Staff read the height of a mobile X-ray stand from marks on its lifting column, so they can return to an earlier setting.

- The column is 100 mm in diameter, with a flat 47.4 mm from its axis. The flat is 31.8 mm wide and runs from the column's top down 458 mm.
- The column rises 400 mm through a fixed collar. The collar's upper edge is the pointer: it stands 36 mm below the column's top at the lowest setting and 436 mm below it at the highest.
- Resolution wanted: 10 mm, legible from standing height.
- A rubber lip in the collar rubs over the marks on every stroke, so nothing may stand out beyond the column's 50 mm radius.
- Wiped with disinfectant every day.
- Needed: 120 a year.

Marks printed on the surface would wear under the rubber lip, so I engrave them 0.3 mm deep in a separate strip of 0.8 mm 5052 aluminium, painted orange to be seen. A laser engraves and cuts it in one job.

The column's round limits the width. In 1 mm sheet, with its face 48.4 mm from the axis, a 24 mm strip would have its edges at √(48.4² + 12²) = 49.9 mm, just inside the 50 mm allowed. Adhesive and paint come on top: with 0.06 mm of adhesive film and 0.05 mm of paint the edges would reach √(48.51² + 12.05²) = 49.98 mm. That would leave no room for tolerances: a sheet 0.05 mm too thick would put them at √(48.56² + 12.05²) = 50.03 mm, beyond the limit. The strip is therefore cut from 0.8 mm sheet. With the same film and paint its edges reach √(48.31² + 12.05²) = 49.79 mm, which leaves 0.2 mm for sheet and flat, and 0.5 mm of metal stays under ticks and figures. The rubber lip, cut 48.1 mm from the axis for a 1 mm strip, still presses on this one by 48.31 − 48.1 = 0.21 mm.

It is 452 mm long, which leaves 3 mm at each end of the flat. Forty-one ticks at 10 mm cover the 400 mm; every other one is shorter, 7.2 mm against 12. Centred on the flat, they would lie 29 to 429 mm below the column's top, so each would stand 7 mm above the collar's edge when its height is reached, and the edge would read 7 mm wrong. They therefore lie 7 mm further down, 36 to 436 mm below the column's top; the last is still 19 mm from the strip's end.

Without figures, up to forty-one ticks would have to be counted. Every tenth tick therefore has a figure 5 mm high, from 0 at the top to 4 for the hundreds of millimetres, engraved in the same job. The figures are 2.8 mm wide and lie in the 6 mm free beside the long ticks. Each stands just above its tick, so that the collar's edge doesn't hide it when its height is reached, and at most nine ticks are counted on from the last figure in sight. Ticks as orange as the strip would be hard to see, so black paint fills ticks and figures and is wiped off the face. There are no holes; the strip is stuck on.

The part in CadQuery (millimetres):

```python
"""Lift scale. The origin is the middle of its back; y runs up the column and z out from it. COLUMN_TOP and COLUMN_SCALE_Z are heights above the floor at the lowest setting."""

import cadquery as cq

LIFT = 400
SCALE_T, TICK_W, TICK_DEPTH = 0.8, 0.6, 0.3
COLUMN_TOP = 790
EDGE_DROP = 36  # from the column's top down to the collar's edge at the lowest setting
FIGURE_H = 5
# The figures 0 to 4, each as the middles of its bars (as in a seven-segment display), in half bar lengths from the figure's middle
FIGURES = [[(0, 2), (-1, 1), (1, 1), (-1, -1), (1, -1), (0, -2)], [(1, 1), (1, -1)], [(0, 2), (1, 1), (0, 0), (-1, -1), (0, -2)],
           [(0, 2), (1, 1), (0, 0), (1, -1), (0, -2)], [(-1, 1), (1, 1), (0, 0), (1, -1)]]


def ticks(body, spots, length):
    """Engrave a tick from each place along its x; every other one is shorter."""
    for spots_, long in ((spots[::2], length), (spots[1::2], 0.6 * length)):
        body = body.cut(
            cq.Workplane("XY", origin=(0, 0, SCALE_T))
            .pushPoints(spots_)
            .rect(long, TICK_W, centered=(False, True))
            .extrude(-TICK_DEPTH)
        )
    return body


def figure(body, spot, bars):
    """Engrave a figure round its middle, in bars as wide as a tick; those on its middle line lie flat."""
    half = (FIGURE_H - TICK_W) / 4
    for u, v in bars:
        wide, high = (0, 2 * half) if u else (2 * half, 0)
        body = body.cut(
            cq.Workplane("XY", origin=(spot[0] + u * half, spot[1] + v * half, SCALE_T))
            .rect(wide + TICK_W, high + TICK_W)
            .extrude(-TICK_DEPTH)
        )
    return body


COLUMN_SCALE_Z, COLUMN_SCALE_W = (335, COLUMN_TOP - 3), 24
length = COLUMN_SCALE_Z[1] - COLUMN_SCALE_Z[0]
width = COLUMN_SCALE_W
travel = LIFT
step = 10
zero = COLUMN_TOP - EDGE_DROP - sum(COLUMN_SCALE_Z) / 2  # the tick at the collar's edge at the lowest setting

strip = (
    cq.Workplane("XY")
    .box(width, length, SCALE_T, centered=(True, True, False))
    .edges("|Z")
    .fillet(width / 2 - 1)
)
# Ticks and figures are filled with black paint
strip = ticks(strip, [(-0.25 * width, zero - k * step) for k in range(travel // step + 1)], 0.5 * width)
for hundreds, bars in enumerate(FIGURES):  # each stands just above its tick, clear of the collar's edge
    strip = figure(strip, (0.375 * width, zero - 100 * hundreds + (TICK_W + FIGURE_H) / 2), bars)

result = strip
```
